Each side of a robot's wrist fork has a belt cover that must keep out water and welding dust, and this seal goes under it. From the centre of the rounded tip, the cover's edge runs at 47.5 mm radius round the tip and reaches 359.5 mm rearward; the belt pocket's edge runs 4.5 mm inside it all round. The cover's wall is 3.5 mm thick at the joint, and at each screw both fork and cover have a boss at least 11.3 mm wide. Nine M4 screws pass at (37, 47), (117, 60), (210, 71), (353, 64), (351, −22), (272, −27), (182, −28), (107, −32) and (37, −38), given as rearward and up. Both faces are machined, and the closed gap is 1 mm. There is no screw round the tip, so little force reaches the seal there. Two are used per robot, 6,000 a year.

The tip decides the material. It reaches about 84 mm beyond the last screws, and solid rubber there would lift the cover instead of being squeezed. Closed-cell NBR sponge, 1.5 mm thick, closes to the 1 mm gap under a light force and doesn't soak up water.

The shape is flat, so it is cut from sheet in one stroke of a steel-rule die. The band follows the 4.5 mm land, and the cover's wall squeezes the outer 3.5 mm of it. That is too narrow for a screw hole, so at each screw it grows into an 11 mm eye round a 7.5 mm hole, which fits over a pad on the cover. The pads place the long, limp ring, and a dab of rubber adhesive at each eye keeps it on them while the cover goes on. Round the tip about 215 mm of the band has no eye, and more dabs must hold it to the cover there.

The sponge alone can't hold the 1 mm gap. An M4 screw pulled tight to only 1 kN would put 13 MPa on an eye with a plain 4.5 mm hole, crush it flat and later work loose. So the cover's designer is asked for a pad round each screw hole, 7 mm across and 1 mm high, milled in one clamping with the joint face. The pads stop on the fork's bosses, and the screws are simply tightened to 1.5 N m, with thread locker. Each then pulls with about 1.9 kN, which is 100 MPa on the pad's 19 mm² round its 5 mm hole; the cover's die-cast aluminium yields at about 160 MPa. The eye's hole has 0.5 mm of play, so that no sponge is caught under the pad, and at least 1.6 mm of squeezed sponge is left all round it. The sheet has no front or back, so the same piece turned over fits the opposite side.

The part in build123d (millimetres):

```python
"""Fork gasket, flat on z = 0. x points rearward and y up; the centre of the rounded tip is at (-1082, 0)."""

import math
from collections import namedtuple
from build123d import *

WRIST_X = -1082
BEND = (WRIST_X, 0)
CENTRE = (0, 0)
FORK_SPONGE, FORK_SPONGE_GAP = 1.5, 1  # soft enough for the fork's covers to squeeze it at their tips, beyond the last screws
PAD, PAD_PLAY = 7, 0.5  # the cover's pads, which stop its screws at the gap, and the play of the eyes' holes round them


def spot(side, level, u=0, v=0):
    return Vector({"X": (level, u, v), "Y": (u, level, v), "Z": (u, v, level)}[side[-1]])


def polar(r, angle, at=CENTRE):
    return at[0] + r * math.cos(math.radians(angle)), at[1] + r * math.sin(math.radians(angle))


def inset(rim, by):
    return [(u, v, r - by) for u, v, r in rim]


def arcs(rim):
    """Start, middle and end of the arc that each circle gives to the rim."""
    normals = [math.degrees(math.atan2(b[1] - a[1], b[0] - a[0]) - math.acos((a[2] - b[2]) / math.dist(a[:2], b[:2])))
               for a, b in zip(rim, rim[1:] + rim[:1])]
    out = []
    for (u, v, r), first, last in zip(rim, normals[-1:] + normals, normals):
        sweep = (last - first) % 360 if r > 0 else -((first - last) % 360)
        out.append([polar(r, first + sweep * k / 2, (u, v)) for k in range(3)])
    return out


def outline(rim, side="Z", level=0):
    if len(rim) == 1:
        seam = spot(side, 0, *polar(1, 0))
        return Wire.make_circle(rim[0][2], Plane(spot(side, level, *rim[0][:2]), seam, spot(side, 1)))
    bows = [[spot(side, level, *p) for p in arc] for arc in arcs(rim)]
    return Wire([edge for a, b in zip(bows, bows[1:] + bows[:1])
                 for edge in (Edge.make_three_point_arc(*a), Edge.make_line(a[2], b[0]))])


FORK_SIDE = [(*BEND, 50), (-880, -836, -800), (-738, -18, 18), (-734, 65, 14), (-860, -521, 600)]
BEND_FLOOR = -62
PRONG_DEPTH = 10
BEND_FACE = BEND_FLOOR - PRONG_DEPTH
PRONG_POCKET, FORK_COVER = inset(FORK_SIDE, 7), inset(FORK_SIDE, 2.5)
COVER_SCREWS = [(-1045, 47), (-965, 60), (-872, 71), (-729, 64), (-731, -22), (-810, -27), (-900, -28), (-975, -32), (-1045, -38)]
Cover = namedtuple("Cover", "rim side level depth edge screws screw head ways way_high", defaults=((), 0))
BEND_COVER = Cover(FORK_COVER, "-Y", BEND_FACE - FORK_SPONGE_GAP, 16.5, 5, COVER_SCREWS, 4, 8.5)
GASKET_EYE = 11
cover = BEND_COVER
window = PRONG_POCKET
thick = FORK_SPONGE

with BuildPart() as gasket:
    with BuildSketch():
        add(Face(outline(cover.rim), [outline(window)]))
        with Locations(*cover.screws):
            Circle(GASKET_EYE / 2)
            Circle((PAD + PAD_PLAY) / 2, mode=Mode.SUBTRACT)
    extrude(amount=thick)

result = gasket.part
```
